A lid is needed for the lead outlet on top of a motor, to close it after resin has been poured and to guide four 1.5 mm leads that rise through it 5 mm apart and then bend over to one side, 30° toward the rear. With heights from the shaft axis and depths from the front plane of the outlet's housing, the housing is 22.6 mm wide and 9.2 mm deep, and its top lies at height 33 round a passage of 18.3 × 5.1 mm that starts at depth 1.1; the leads' centres lie at depth 5.35. A circuit board 17.8 mm wide stands in the passage from depth 3.6 to 4.6, up to height 32.4, with the resin behind it. Each side wall of the passage has a window, from height 28.8 to 30.3 at the front and drafted 3° back to depth 3.7, that can hold the lid, which is fitted once, by hand, indoors; 3,000 a year.

Fitted once and by hand, the lid can snap in, so it needs no screw or glue. PA6 allows the bend: each hook is 0.65 mm thick, reaches about 2.9 mm down to its catch and has a 0.35 mm barb, which strains it by 1.5 × 0.65 × 0.35 / 2.9² = 4% on the way in.

The lid is 2.5 mm high and covers the housing's full width and depth. The four lead holes are 1.6 mm where they guide the lead and flare to 2.9 mm at the top, so a lead that bends over doesn't lie on a sharp edge.

The mould opens along the shaft's direction, which frees the hooks without slides. Only the lead holes cross that direction, and one slide forms all four. A row of six shallow scallops marks the front.

CAD program (CadQuery, mm):

```python
"""Outlet cap. y is the height from the shaft axis; the housing's front plane lies at z = 0.8, and +z points to the rear."""

import math
import cadquery as cq

FRONT_BELL_L = 10
SHEET = 0.5
STATOR_COUNT = 67
STATOR_L = STATOR_COUNT * SHEET
STATOR_END = FRONT_BELL_L + STATOR_L
DRAFT_IN = 3
INSULATOR_H = 4.5
BOARD_AT, BOARD_T = STATOR_END + INSULATOR_H, 1
LEAD_D = 1.5
LEAD_PITCH = 5
LEAD_AT = BOARD_AT + BOARD_T + LEAD_D / 2
OUTLET_W = 22.6
OUTLET_FRONT = 0.8
OUTLET_L = 10
OUTLET_SEAM = 33
OUTLET_TOP = 35.5
OUTLET_PLAY, OUTLET_WALL, OUTLET_DRAFT = 0.1, 1.1, 0.6
OUTLET_AT = STATOR_END + OUTLET_PLAY
OUTLET_ROOM_W = 18.3
OUTLET_ROOM_AT = OUTLET_FRONT + OUTLET_WALL
WINDOW_TOP = 30.3
WINDOW_L = 3.7
ROOM_CORNER = 0.4
HOOK_T, HOOK_W, BARB, BARB_H, HOOK_AT = 0.65, 1.7, 0.35, 1, OUTLET_ROOM_AT + ROOM_CORNER
LEAD_WAY, LEAD_FLARE, LEAD_LAND = LEAD_D + 0.1, 2.9, 0.5
SCALLOPS, SCALLOP_D, SCALLOP_PITCH, SCALLOP_DEPTH = 6, 1.5, 2.4, 0.5


def slope(angle):
    return math.tan(math.radians(angle))


def cap_holes():
    """Four flared holes that guide the leads and ease their bend."""
    depth = OUTLET_TOP - OUTLET_SEAM
    hole = (
        cq.Workplane("XZ")
        .polyline([
            (0, 0), (LEAD_FLARE / 2, 0), (LEAD_WAY / 2, depth - LEAD_LAND),
            (LEAD_WAY / 2, depth + LEAD_LAND), (0, depth + LEAD_LAND),
        ])
        .close()
        .revolve(360, (0, 0), (0, 1))
        .val()
    )
    return (
        cq.Workplane("XZ", origin=(0, OUTLET_TOP, LEAD_AT - OUTLET_AT))
        .rarray(LEAD_PITCH, 1, 4, 1)
        .eachpoint(lambda loc: hole.moved(loc), True)
    )


parting = cq.Workplane("XY", origin=(0, 0, HOOK_AT))
outside, catch = OUTLET_ROOM_W / 2, WINDOW_TOP - WINDOW_L * slope(DRAFT_IN)

lid = (
    cq.Sketch()
    .push([(0, (OUTLET_SEAM + OUTLET_TOP) / 2)])
    .rect(OUTLET_W, OUTLET_TOP - OUTLET_SEAM)
    .reset()
    .vertices(">Y")
    .fillet(0.5)
    .reset()
)
hooks = (
    parting
    .polyline([
        (outside - HOOK_T, OUTLET_SEAM + 0.5), (outside - HOOK_T, catch - BARB_H), (outside - 0.1, catch - BARB_H),
        (outside + BARB, catch - 0.2), (outside + BARB, catch), (outside, catch), (outside, OUTLET_SEAM + 0.5),
    ])
    .close()
    .extrude(HOOK_W)
    .mirror("YZ", union=True)
)
scallops = (
    cq.Workplane("XY", origin=(0, OUTLET_SEAM, OUTLET_FRONT))
    .rarray(SCALLOP_PITCH, 1, SCALLOPS, 1)
    .circle(SCALLOP_D / 2)
    .extrude(SCALLOP_DEPTH)
)

result = (
    parting.placeSketch(lid).extrude(OUTLET_L - HOOK_AT, taper=OUTLET_DRAFT)
    .union(parting.placeSketch(lid).extrude(OUTLET_FRONT - HOOK_AT))
    .union(hooks)
    .cut(scallops)
    .cut(cap_holes())
)
```
